When a flat-face coupling is parted, this part closes the gap between a 12.96 mm sleeve and the 19.8 mm mouth of the body round it, flush with both. A mating nose pushes it in, and after 6.5 mm it must pick up the sleeve by a collar, 16.4 mm in diameter with its top 8 mm below the face, and push it with about 0.4 kN. The body's mouth is 8 mm deep and opens below into a 22.5 mm bore, where a spring of 18.9 mm bore returns the part with 16 to 35 N from a seat 10.5 mm below the face; travel has to end at 15 mm, on a guide 33 mm deep. Water and grit get at it, and 10,000 a year are made.

Closing a ring-shaped gap and carrying the sleeve along are both done by one cup with a hole in its floor, turned from 11SMnPb30 bar and zinc plated.

The front is 19.7 mm outside and 13.1 mm inside, so it slides in the mouth and over the sleeve with 0.1 mm or a little more on the diameter. Behind a front wall of 1.5 mm the bore widens to 16.8 mm. The collar lies in this pocket, 6.5 mm from the wall, which gives the free travel.

A 22.3 mm flange from 8 to 10.5 mm deep stops under the body's mouth and seats the spring. Below it an 18.6 mm skirt centres the spring and ends 18 mm deep, so it lands on the guide after 15 mm.

The nose presses on the front wall almost straight above the collar, so that thin wall is squeezed more than bent.

The model, in FreeCAD:

```python
"""Face ring."""

import FreeCAD as App
import Part
from FreeCAD import Vector

NOSE_D = 19.8
SLEEVE_D = 13
BODY_BORE = 22.5
BODY_LIP = -8
RING_LIP, RING_SEAT, RING_END = -1.5, -10.5, -18
RING_POCKET, PILOT_D = 16.8, 18.6


def chamfered(d, z, c, inward):
    """Two points of a turned outline, from an end face onto diameter d. c is negative in a bore."""
    return [(d - 2 * c, z), (d, z + inward * abs(c))]


RING_FRONT = [*chamfered(NOSE_D - 0.1, 0, 0.3, -1), (NOSE_D - 0.1, BODY_LIP), (BODY_BORE - 0.2, BODY_LIP)]
RING_BACK = [*chamfered(PILOT_D, RING_END, 0.2, 1), (PILOT_D, RING_SEAT), (BODY_BORE - 0.2, RING_SEAT)]
RING_IN = [(RING_POCKET, RING_END), (RING_POCKET, RING_LIP), *chamfered(SLEEVE_D + 0.1, RING_LIP, -0.2, 1), (SLEEVE_D + 0.1, 0)]
outside = RING_BACK + RING_FRONT[::-1]

points = [Vector(d / 2, 0, z) for d, z in [*outside, *RING_IN[::-1]]]
profile = Part.Face(Part.makePolygon(points + points[:1]))
result = profile.revolve(Vector(0, 0, 0), Vector(0, 0, 1), 360)
Part.show(result)
```
